Lower leg of a six-legged robot, kept upright by two pairs of links.
- Datum: lower link pivot, x outboard, y up. Upper pivot at (-11.5, 38.1). Both are M3 screws.
- The links run on both sides, with inner faces 7.1 mm apart and a 0.5 mm nylon washer on each side.
- With the leg fully down, the edge of the leg's carrier plate comes within 9.8 mm of the line through the pivots.
- The floor is 65 mm below the datum. A bought soft vinyl cap, size 8 x 12 mm with a 2 mm sole, forms the foot.
- Foot loads: 10 N upward, 5.6 N forward or back.
- 1,800 a year; left and right legs should share it.

The fore-and-aft push decides the size, because it bends the shin across its thin direction. The gap between links and washers leaves room for 6 mm. At the lower pivot, 5.6 N x 65 mm = 364 N mm acts on a 12 mm width less the 3.1 mm hole, or 53 mm³: about 7 MPa. PVC sheet carries that, and the router cuts the bent outline as easily as a straight one.

A 12 mm width puts the edge 6 mm from the pivot line, so the carrier plate clears it by 3.8 mm. Large radii at the knee avoid a notch where the bending is highest.

The toe narrows to 8.4 x 6 mm so that the cap stretches over it and grips. It ends 2 mm above the floor, the thickness of the sole, and sits 4.5 mm outboard of the lower pivot. Apart from the holes' small chamfers both faces are alike, so the shin turns over for the other side.

The model, in CadQuery:

```python
"""Shin."""

import math
import cadquery as cq

SHEET = 6
PIVOT_HOLE = 3.1
LEAD_IN = 0.3  # chamfer at the mouth of the pivot holes
UPPER_PIVOT = (38.6, 29.7)
LOWER_PIVOT = (50.1, -8.4)
SHIN, SHIN_W, TOE_W, TOE_OUT = 65, 12, 8.4, 4.5  # the lower knee stands SHIN above the floor
CAP_H = 11.5
CAP_SOLE = 2


def polar(start, length, angle):
    return start[0] + length * math.cos(math.radians(angle)), start[1] + length * math.sin(math.radians(angle))


def bearing(start, end):
    return math.degrees(math.atan2(end[1] - start[1], end[0] - start[0]))


def outline(corners):
    """A sketch through corners (x, y, radius)."""
    points = [corner[:2] for corner in corners]
    sketch = cq.Sketch().polygon([*points, points[0]])
    for x, y, radius in corners:
        if radius:
            sketch = sketch.reset().vertices(cq.selectors.NearestToPointSelector((x, y, 0))).fillet(radius)
    return sketch.reset()


SHIN_HOLES = [(0, 0), (UPPER_PIVOT[0] - LOWER_PIVOT[0], UPPER_PIVOT[1] - LOWER_PIVOT[1])]

half, lean = SHIN_W / 2, bearing(*SHIN_HOLES)
head = polar(SHIN_HOLES[1], half, lean)
knee = polar((0, 0), half, (lean - 90) / 2)
toe = [(TOE_OUT + i * TOE_W / 2, height - SHIN, radius) for i, height, radius in ((-1, CAP_H + 2, 20), (-1, CAP_SOLE, 1), (1, CAP_SOLE, 1), (1, CAP_H + 2, 20))]
corners = [*toe, (*knee, 2 * half), (*polar(head, half, lean - 90), half - 0.25), (*polar(head, half, lean + 90), half - 0.25), (-knee[0], -knee[1], 2 * half)]
shin = (
    cq.Workplane("XY")
    .placeSketch(outline(corners))
    .extrude(SHEET)
    .faces(">Z")
    .workplane(origin=(0, 0, SHEET))
    .pushPoints(SHIN_HOLES)
    .cskHole(PIVOT_HOLE, PIVOT_HOLE + 2 * LEAD_IN, 90)
)

result = shin
```
